Bridge the gap between a robot's torch adapter and its torch clamp. x runs forward from the wrist's bend axis, y to the left, and both neighbours rest on one plane, 36 mm below the torch axis.

Adapter: x 96 to 122, flat 43 mm wide. M5 threads at x 106 and 117, y ±10; 5 mm pins at x 111.5, y ±17.5.

Clamp: x 192 to 238, 58 mm wide, slit along y = 0. Only its right jaw may be held, by M5 threads at x 198, 215 and 232, y −12, and 5 mm pins at x 202 and 228, y −20. All pins stand out 7 mm.

If the torch tip, at x 504, is blocked, it pushes with 86 N across the plane before the wrist's bend drive stalls; a collision sensor in the torch guards against harder pushes. The torch's position must survive a change of parts. Hot spatter. We build 3,000 robots a year, with one each.

Both joints lie in one plane, so a straight flat bar does it: 142 × 50 × 15 mm. At the front screws of the adapter the blocked tip gives 86 N × 0.387 m = 33 N m. Across the two counterbores there, that is about 28 MPa, little for 6061-T6. The thickness is there for stiffness and to sink the screw heads 5.5 mm, out of the spatter.

Each pair of pins gets one round hole and one slot 7 mm long that points to the hole. The hole locates, the slot only stops turning, and small errors in pin spacing do no harm. Holes and slots are cut in one set-up, because they set the torch's position relative to the flange.

All clamp screws stand on the right of the slit, so the left jaw stays free to close on the torch.

Milling from flat bar leaves little to remove. The piece is tumbled and anodised.

The model, in build123d:

```python
"""Torch stay."""

import math
from typing import NamedTuple
from build123d import *

FLANGE_OUT = 100
FORE, LEFT, UP = Vector(1, 0, 0), Vector(0, 1, 0), Vector(0, 0, 1)
DOWN = -UP
LEAD_IN = 0.5
SLOT_ROOM = 2  # a dowel's slot is so much longer than it is wide
PT_3_8, PT_1_8 = 16.66, 9.73  # outside diameters of the pipe threads PT 3/8 and PT 1/8
GLAND_THREAD, WELD_GLAND_THREAD, WELD_THREAD, GAS_THREAD = 25, 32, 24, 14
PITCH = {3: 0.5, 4: 0.7, 5: 0.8, 6: 1, 8: 1.25, 10: 1.5, 12: 1.75, 16: 2, PT_3_8: 1.337, PT_1_8: 0.907, GLAND_THREAD: 1.5, WELD_GLAND_THREAD: 1.5, WELD_THREAD: 1.5, GAS_THREAD: 1}
CLEARANCE = {3: 3.4, 4: 4.5, 5: 5.5, 6: 6.6, 8: 9, 10: 11, 16: 18}
COUNTERBORE = {3: 6.5, 4: 8, 5: 10, 6: 11, 8: 14.5, 10: 17.5, 16: 32}
WASHER = {6: (12, 1.6), 8: (16, 1.6), 10: (20, 2)}  # ISO 7089, hardened: outside, thickness
ADAPTER_FLAT = -36
STAY_THICK, STAY_HALF, STAY_SINK = 15, 25, 5.5
TORCH_CLAMP = (192, 238)


def facing(at, way, turn=0):
    """The place at a point with its z along way; its x points forward (left, on a lengthwise axis) and is then turned."""
    return Plane(origin=at, x_dir=LEFT if abs(Vector(way).X) > 0.9 else FORE, z_dir=way).location * Rot(0, 0, turn)


def outline(corners):
    """A flat face through corners (x, y, radius)."""
    arcs = []
    for k, (x, y, r) in enumerate(corners):
        at = Vector(x, y)
        back, on = ((Vector(*corners[j % len(corners)][:2]) - at).normalized() for j in (k - 1, k + 1))
        half = math.radians(back.get_angle(on)) / 2
        arcs.append((at + back * (r / math.tan(half)), at + (back + on).normalized() * (r / math.sin(half) - r), at + on * (r / math.tan(half))))
    edges = []
    for (a, m, b), following in zip(arcs, arcs[1:] + arcs[:1]):
        edges += [Edge.make_three_point_arc(a, m, b)] if (a - b).length > 1e-6 else []
        edges += [Edge.make_line(b, following[0])] if (b - following[0]).length > 1e-6 else []
    face = Face(Wire(edges))
    return face if face.normal_at().Z > 0 else -face


def oblong(x0, x1, y0, y1, r=0):
    return [(x0, y0, r), (x1, y0, r), (x1, y1, r), (x0, y1, r)]


def centred(width, height, r, at=(0, 0)):
    return oblong(at[0] - width / 2, at[0] + width / 2, at[1] - height / 2, at[1] + height / 2, r)


def prism(corners, plane, start, end):
    return Solid.extrude(plane.offset(start) * outline(corners), plane.z_dir * (end - start))


def spun(corners, place=Location()):
    """Corners (r, z, radius) revolved about the z of a place."""
    return Solid.revolve(Plane.XZ * outline(corners), 360, Axis.Z).moved(place)


class Cut(NamedTuple):
    """A round feature: "drill", "sink" (flat bottom), "tap", "ream", "mill", or "seat" (a finished bore with a lead-in)."""
    kind: str
    at: Vector  # middle of its mouth
    way: Vector  # out of the work
    d: float
    depth: float
    over: float = 0  # stock above the mouth
    cored: float = 0  # hole that is there already

    @property
    def pilot(self):
        """Diameter and depth of the drill that goes first."""
        if self.kind == "tap":
            core = self.d - PITCH[self.d]
            return round(core * 2) / 2 if core > 13 else round(core + 0.01, 1), self.depth + 2 * PITCH[self.d]
        return (self.d - (0.2 if self.d < 13 else 0.5), self.depth + 1) if self.kind == "ream" else (self.d, self.depth)

    def solid(self):
        r, (pilot, deep) = self.d / 2, self.pilot
        tip = pilot / 2 / math.tan(math.radians(59)) if self.kind in ("drill", "tap", "ream") else 0
        mouth = [(r + LEAD_IN, self.over), (r + LEAD_IN, 0), (r, -LEAD_IN)] if self.kind == "seat" else [(r, self.over)]
        corners = dict.fromkeys([(0, self.over), *mouth, (r, -self.depth), (pilot / 2, -self.depth), (pilot / 2, -deep), (0, -deep - tip)])
        return spun([(*c, 0) for c in corners], facing(self.at, self.way, 37))


class Flat(NamedTuple):
    """A milled "face", a "pocket" with walls, or a "slot" with finished flanks: all that stands within an outline, up to over above its plane."""
    kind: str
    plane: Plane
    corners: list
    over: float

    @property
    def way(self):
        return self.plane.z_dir * math.copysign(1, self.over)

    def solid(self):
        return prism(self.corners, self.plane, 0, self.over)


class Screws(NamedTuple):
    """A set of screws: where their heads bear, the way to the driver, and the thickness that they clamp."""
    size: int
    length: float
    points: list
    way: Vector
    grip: float
    kind: str = "Cap screw"

    def holes(self, sink=0, past=1):
        """Clearance holes, under counterbores if sink is given."""
        wide = WASHER[self.size][0] + 1 if self.kind == "Washer screw" else COUNTERBORE[self.size]
        sinks = [Cut("sink", p, self.way, wide, 0, sink) for p in self.points if sink]
        return sinks + [Cut("drill", p, self.way, CLEARANCE[self.size], self.grip + past) for p in self.points]

    def taps(self, depth=0, over=0):
        shank = self.length - (WASHER[self.size][1] if self.kind == "Washer screw" else 0)
        depth = depth or math.ceil(shank - self.grip + 2 * PITCH[self.size])
        return [Cut("tap", p - self.way * self.grip, self.way, self.size, depth, over) for p in self.points]


class Dowels(NamedTuple):
    """Pins across a joint face: half of each is pressed into one piece, and the other half stands out along way."""
    d: int
    length: int
    points: list
    way: Vector

    def seats(self):
        return [Cut("ream", p, self.way, self.d, self.length / 2) for p in self.points]

    def slot(self, spigot=None, room=SLOT_ROOM):
        """A spigot about this point locates the other piece, or else the first pin; the last pin only clocks it, in a slot that points there."""
        *located, clocking = self.points
        depth, toward = self.length / 2 + 1, (located[0] if located else spigot) - clocking
        floor = Plane(origin=clocking + self.way * depth, x_dir=toward - self.way * toward.dot(self.way), z_dir=-self.way)
        return Flat("slot", floor, centred(self.d + room, self.d, self.d / 2), depth)

    def holes(self, spigot=None):
        return [*(Cut("ream", p, -self.way, self.d, self.length / 2 + 1) for p in self.points[:-1]), self.slot(spigot)]


def machine(cuts):
    """Takes the cuts off the part being built."""
    add([c.solid() for c in cuts], mode=Mode.SUBTRACT)


STAY_SCREWS, CLAMP_SCREWS = (Screws(5, 20, [Vector(x, y, ADAPTER_FLAT - STAY_THICK + STAY_SINK) for x in xs for y in ys], DOWN, STAY_THICK - STAY_SINK)
                             for xs, ys in (((106, 117), (-10, 10)), ((198, 215, 232), (-12,))))
STAY_DOWELS, CLAMP_DOWELS = (Dowels(5, 14, [Vector(x, y, ADAPTER_FLAT) for x in xs for y in ys], DOWN) for xs, ys in (((111.5,), (-17.5, 17.5)), ((202, 228), (-20,))))
STAY = oblong(FLANGE_OUT - 2, TORCH_CLAMP[1] + 2, -STAY_HALF, STAY_HALF, 5)
STAY_CUTS = [*STAY_SCREWS.holes(sink=STAY_SINK), *CLAMP_SCREWS.holes(sink=STAY_SINK), STAY_DOWELS.slot(), CLAMP_DOWELS.slot(),
             *(Cut("ream", p, UP, pins.d, STAY_THICK + 1) for pins in (STAY_DOWELS, CLAMP_DOWELS) for p in pins.points)]

with BuildPart() as part:
    extrude(Plane.XY.offset(ADAPTER_FLAT) * outline(STAY), -STAY_THICK)
    machine(STAY_CUTS)

result = part.part
```
